- Drives one end of a roller brush that is pushed on along the axis without tools.
- Datum: inner face of the side plate; z runs toward the roller, in mm.
- Two 6001 bearings (12 x 28 x 8) fill z 0 to 16. A 15 x 26 x 7 lip seal fills z 19 to 26.
- The side plate is 3 thick, with a 24 mm hole round the spindle. The plate and a lip in the housing at z 16 hold the bearings' outer rings.
- Belt pulley: bore 10, from z -6 to -26, with an M4 set screw at z -22.2.
- Roller: a 16.2 hexagon socket with a funnel mouth, from z 28 to 49, then a 13 mm hole 11 deep.
- Torque 1.2 N m, peak 2.4, at 900 rpm. Belt pull up to 130 N at z -12.
- It must stay put when the roller is pulled off.
- Water, detergent and grit on the roller's side.
- 2,000 a year.

Every round section here is 15 mm or less, so the spindle is turned from 16 mm hexagon bar and the driving flats come with the stock. Stainless 303 cuts freely and resists the wash water.

A shoulder at z 16 and a clip in a 9 mm groove at z 0 hold both bearings, so pulling the roller off cannot move the shaft. The seal runs on a 15 mm land with a tapered lead.

The groove is the weakest section. The belt bends it with 130 N x 11.5 mm = 1.5 N m, which gives 21 MPa, and the peak torque adds 17 MPa of shear. Both are far below yield. The shaft turns under the belt, though, so the bending reverses at every turn, and the groove's sharp corners can raise it fivefold, to 105 MPa. That is still under half of the 240 MPa or so that 303 stands in fatigue.

The hexagon is 20 mm long. Ahead of it, a 12 mm pilot with a cone enters the roller's socket first, and the chamfered corners then find the funnel. The pilot reaches the 13 mm hole only in the last 9 mm. The set screw sits in a conical dimple in the 10 mm tail, so the pulley can neither slip nor creep.

The part in build123d (millimetres):

```python
"""Drive spindle."""

import math
from build123d import *

def tan(degrees):
    return math.tan(math.radians(degrees))


HOOD_HALF = 203
DOG_Z = (28, 48)
PILOT = (12, 10)
PULLEY_X = 209
PULLEY_SET_Z, SET_SINK = 16.2, 1
DOG_AF = 16
CUT, KEEP = Mode.SUBTRACT, Mode.INTERSECT


def flat(z):
    return Plane.XY.offset(z)


def hexagon(plane, across_flats):
    with BuildSketch(plane) as sketch:
        RegularPolygon(across_flats / 2, 6, major_radius=False)
    return sketch.sketch


def outline(plane, points, r=0):
    with BuildSketch(plane) as sketch:
        Polygon(*points, align=None)
        if r:
            fillet(sketch.vertices(), r)
    return sketch.sketch


def turned(profile):
    """A round piece about z, from its (radius, z) section."""
    with BuildPart() as piece:
        revolve(outline(Plane.XZ, profile), Axis.Z)
    return piece.part


def at(x=0, y=0, z=0, axis=(0, 0, 1), across=None):
    """A place whose own z points along axis and whose own x along across."""
    return Location(Plane((x, y, z), across or ((0, 1, 0) if abs(axis[0]) > 0.999 else (1, 0, 0) if abs(axis[0]) < 0.001 else (0, 0, 1)), axis))


RIGHT = (1, 0, 0)


def spindle_section(tail):
    return [(0, -tail), (4.5, -tail), (5, 0.5 - tail), (5, -4), (5.5, -4), (6, -3.5), (6, -1.2), (4.5, -1.2), (4.5, 0), (6, 0), (6, 16), (7, 16), (7.5, 17.5), (7.5, DOG_Z[0]), (0, DOG_Z[0])]


SPINDLE_TAILS = {"drive": 29, "idler": 6}
DOG_NOSE = [(PILOT[0] / 4, DOG_Z[1] + PILOT[1]), (PILOT[0] / 2, DOG_Z[1] + 3), (PILOT[0] / 2, DOG_Z[1]), (9.5, DOG_Z[1] - 3.5)]


def spindle(tail):
    """A cone enters the roller's socket first, and the hexagon's chamfered corners then find its funnel."""
    with BuildPart() as dog:
        extrude(hexagon(flat(DOG_Z[0]), DOG_AF), DOG_NOSE[0][1] - DOG_Z[0])
        add(turned([(0, DOG_NOSE[0][1]), *DOG_NOSE, (DOG_NOSE[-1][0], DOG_Z[0]), (0, DOG_Z[0])]), mode=KEEP)
    with BuildPart() as shaft:
        add(turned(spindle_section(tail)))
        add(dog.part)
    return shaft.part


DIMPLE_AT, DIMPLE_D = (5, 0, HOOD_HALF - PULLEY_X - PULLEY_SET_Z), 4.2

with BuildPart() as shaft:
    add(spindle(SPINDLE_TAILS["drive"]))
    with Locations(at(*DIMPLE_AT, RIGHT)):  # seat of the pulley's set screw
        add(turned([(0, -SET_SINK - DIMPLE_D / 2 * tan(31)), (DIMPLE_D / 2, -SET_SINK), (DIMPLE_D / 2, 1), (0, 1)]), mode=CUT)

result = shaft.part
```
